Please design what holds a small inductive sensor on a swinging gripper jaw, in oil mist and plastic dust. Datum is the jaw's pivot: x to the tip, y outward, z up from mid-thickness.

The sensor is 5.5 mm square, from x 25 to 44, and its two long edges at the back are rounded to 0.5 mm. It rests on a ground saddle at y -2, its top at z 3, its back at y 3.5. A lug on the jaw already stops it rearward; nothing yet stops it moving forward, outward or sideways. It senses toward -y at x 41.5, so beyond x 38.5 keep metal away from the part of its head that lies inward of y 0.

The jaw offers a flat at z 3, from x 24.2 to 39.6 and inward to y -8.5, with an M3 thread at (28.5, -4.4). Stay below z 4 beside the screw and above z -4, since the jaw swings close to other tooling. The sensor must fit without rattling, whatever its tolerance. Quantity: 1,200 a year.

One piece of 0.5 mm stainless 304, laser-cut and folded, closes all the open sides and needs no coating against oil. The plate lies on the jaw's flat at z 3 and takes the M3 screw through a 3.4 mm hole.

From the plate the sheet folds down behind the sensor and back under it. That lower leg is 5 mm long and bent 3° past square, so before fitting its gap is 0.16 mm smaller than the sensor. It springs open and takes up the tolerance. The saddle and the folded back locate the sensor; the leg only removes the play, and only along z. Along y the play goes at fitting: press the bracket inward, so that its back holds the sensor on the saddle, while tightening the screw. The 3.4 mm hole lets it shift 0.2 mm either way to suit the sensor.

A tab at x 45 reaches 2 mm down over the end and keeps the sensor from moving forward more than 0.5 mm. Beyond x 38 the plate is notched and the back cut away below the tab's level, which keeps metal off the sensing part of the head. Inner bends are 0.5 mm. The plate also has a 3.5 mm window, drilled after folding because it is close to a bend.

CAD program (build123d, mm):

```python
"""Bracket."""

from math import cos, pi, radians, sin, tan
from build123d import *

SADDLE_Y = -2
RECESS_Z = 3
SCREW_AT = (28.5, -4.4)
M3_CLEAR = 3.4
SENSOR_L = 19
SENSOR_W = 5.5
SHEET_T, BEND_R = 0.5, 0.5
BRACKET_X0, BRACKET_X1, BRACKET_Y, BRACKET_CORNER = 25.2, 38, -7, 1.5
NOTCH_Y, TAB_X, TAB_DROP = 0.3, 45, 2.5  # the corner between tab and back stays open
NOTCH_STEP, NOTCH_STEP_Y = 0.3, -1
WINDOW_AT, WINDOW_D = (33, 1.2), 3.5
SENSOR_BACK = SADDLE_Y + SENSOR_W
CLIP_H, CLIP_L, CLIP_ANGLE = 5.6, 5, 3


def outline(corners):
    """A face from corners (x, y) or (x, y, radius)."""
    with BuildSketch(mode=Mode.PRIVATE) as sketch:
        Polygon(*[corner[:2] for corner in corners], align=None)
        for x, y, radius in (corner for corner in corners if len(corner) == 3):
            fillet(sketch.vertices().sort_by_distance((x, y, 0))[0], radius)
    return sketch.sketch


def notch_corners():
    x = BRACKET_X1 + NOTCH_STEP
    return [(BRACKET_X1, NOTCH_STEP_Y), (x, NOTCH_STEP_Y + NOTCH_STEP), (x, NOTCH_Y)]


top, outer_r = RECESS_Z + SHEET_T, BEND_R + SHEET_T
back = SENSOR_BACK + SHEET_T
over, root_z = radians(CLIP_ANGLE), RECESS_Z - CLIP_H
tip_y, tip_z = SENSOR_BACK - CLIP_L * cos(over), root_z + CLIP_L * sin(over)
fold_x, fold_y = TAB_X - outer_r, SENSOR_BACK - BEND_R
with BuildPart() as bracket:
    # Top plate, notched beside the sensing face
    with BuildSketch(Plane.XY.offset(RECESS_Z)) as plate:
        Polygon((BRACKET_X0, BRACKET_Y), (BRACKET_X1, BRACKET_Y), *notch_corners(), (fold_x, NOTCH_Y),
                (fold_x, fold_y), (BRACKET_X0, fold_y), align=None)
        chamfer(plate.vertices().group_by(Axis.Y)[0], BRACKET_CORNER)
    extrude(amount=SHEET_T)

    # Back and lower leg, folded round the sensor
    channel = outline([(NOTCH_Y, top), (NOTCH_Y, RECESS_Z), (SENSOR_BACK, RECESS_Z, BEND_R),
                       (SENSOR_BACK, root_z, BEND_R), (tip_y, tip_z),
                       (tip_y - SHEET_T * sin(over), tip_z - SHEET_T * cos(over)),
                       (back, root_z - SHEET_T * tan(pi / 4 + over / 2), outer_r), (back, top, outer_r)])
    extrude(Plane.YZ.offset(BRACKET_X0) * channel, amount=fold_x - BRACKET_X0, dir=(1, 0, 0))
    with Locations((BRACKET_X1, SENSOR_BACK, top - TAB_DROP)):  # kept clear of the sensing head
        Box(SENSOR_L, 2 * SENSOR_W, SENSOR_W, align=(Align.MIN, Align.CENTER, Align.MAX), mode=Mode.SUBTRACT)

    # Tab over the sensor's head
    tab = outline([(BRACKET_X1, top), (BRACKET_X1, RECESS_Z), (TAB_X - SHEET_T, RECESS_Z, BEND_R),
                   (TAB_X - SHEET_T, top - TAB_DROP), (TAB_X, top - TAB_DROP), (TAB_X, top, outer_r)])
    extrude(Plane.XZ.offset(-NOTCH_Y) * tab, amount=fold_y - NOTCH_Y, dir=(0, 1, 0))

    # Screw hole and window
    with Locations((*SCREW_AT, top)):
        Hole(M3_CLEAR / 2, SHEET_T)
    with Locations((*WINDOW_AT, top)):
        Hole(WINDOW_D / 2, SHEET_T)

result = bracket.part
```
